- Top surface of a small drone's straight wing. It gives the wing its curved shape and helps to close it against twist.
- Datum: the wing's foremost line and its flat underside.
- It is glued on 19 ribs, 63 to 74 mm apart. Their top edge is highest, 25 mm, at 60 mm from the front, and falls to 7.5 mm at 190 mm, where they end. A wedge fills in behind them to 207 mm.
- The lower skin meets it at the front, 7 mm up, and ends at 207 mm.
- Length along the span: 1,370 mm, between end caps.
- Six M3 screws with 7 mm washers are put in from above, at 100.5 and 129.5 mm from the front, in the middle and 370 mm to each side.
- Air load: about 63 N/m². As light as possible.
- Outdoors, dry; two a year.

At 63 N/m² and ribs 74 mm apart at most, the skin hardly bends; weight and shape decide. I take 3 mm foam sheet, cut flat by laser and formed hot in one strip. That needs no mould for two wings a year.

The section is made of straight runs joined by arcs, which are easy to form and check. The radius grows from 8 mm at the nose through 60, 150 and 270 to 400 mm toward the rear. Outside it is 28 mm high, and the flat blank is about 230 mm wide.

The rear edge runs past the lower skin to 220 mm, so the wing ends in a single thickness of foam. At the front it stops at the 7 mm seam.

Six 9 mm holes let the washers and a key through. They all fall on one 39 mm straight run, so forming doesn't distort them.

The model, in CadQuery:

```python
"""Upper wing skin."""

import math
import cadquery as cq

RAIL_Y = 370
ROTOR_X = 356
FRONT_CROSS_X = ROTOR_X
SIDES = (-1, 1)
POST_PITCH = 29
SPAN = 1380
WING_X = 241
WING_SKIN = 3
TIP = 5
NOSE_SEAM = (0, 7)
UPPER_RUNS = [3, (8, 58), 3, (60, 20), 3, (150, 12), 3, (270, 7), 39, (400, 6.5), 42]  # flats, and the radius and angle of each curve between them
UPPER_START = 2
PYLONS_Y = (-RAIL_Y, 0, RAIL_Y)
TOWERS_X = [FRONT_CROSS_X - WING_X + s * POST_PITCH / 2 for s in SIDES]
ACCESS_D = 9


def way(flat):
    return (flat[1] - flat[0]).normalized()


def inward(flat):
    """Outlines run clockwise: the material lies to the right."""
    return cq.Vector(way(flat).y, -way(flat).x)


def walked(start, heading, runs):
    """The flats of a line that runs straight and curves to the right by turns."""
    here, flats = cq.Vector(start), []
    for run in runs:
        length, turn = (2 * run[0] * math.sin(math.radians(run[1]) / 2), run[1]) if isinstance(run, tuple) else (run, 0)
        angle = math.radians(heading - turn / 2)
        there = here + cq.Vector(length * math.cos(angle), length * math.sin(angle))
        flats += [] if turn else [(here, there)]
        here, heading = there, heading - turn
    return flats


def shifted(flats, depth):
    return [(f[0] + inward(f) * depth, f[1] + inward(f) * depth) for f in flats]


def at_x(flat, x):
    return flat[0] + way(flat) * ((x - flat[0].x) / way(flat).x)


def on_skin(flat, x, y=0):
    """A workplane on a skin's outer face, its z pointing inward."""
    point, along, down = at_x(flat, x), way(flat), inward(flat)
    return cq.Workplane(cq.Plane((point.x, y, point.y), (along.x, 0, along.y), (down.x, 0, down.y)))


def trace(sketch, flats):
    """Draws on from the start of the first flat, with a tangent arc between flats."""
    sketch = sketch.lineTo(flats[0][1].x, flats[0][1].y)
    for start, end in flats[1:]:
        sketch = sketch.tangentArcPoint((start.x, start.y), relative=False).lineTo(end.x, end.y)
    return sketch


def band(flats, thickness):
    inner = [(end, start) for start, end in reversed(shifted(flats, thickness))]
    sketch = trace(cq.Workplane("XZ").moveTo(flats[0][0].x, flats[0][0].y), flats)
    return trace(sketch.lineTo(inner[0][0].x, inner[0][0].y), inner).close()


UPPER = walked((0, NOSE_SEAM[1] - UPPER_START), 90, UPPER_RUNS)
UPPER[0] = (cq.Vector(NOSE_SEAM), UPPER[0][1])
SKIN_SPAN = SPAN - 2 * TIP

skin = band(UPPER, WING_SKIN).extrude(SKIN_SPAN / 2, both=True)
for x in TOWERS_X:
    skin = skin.cut(
        on_skin(UPPER[4], x + 0.2)
        .workplane(offset=-1)
        .pushPoints([(0, y) for y in PYLONS_Y])
        .circle(ACCESS_D / 2)
        .extrude(WING_SKIN + 2)
    )

result = skin
```
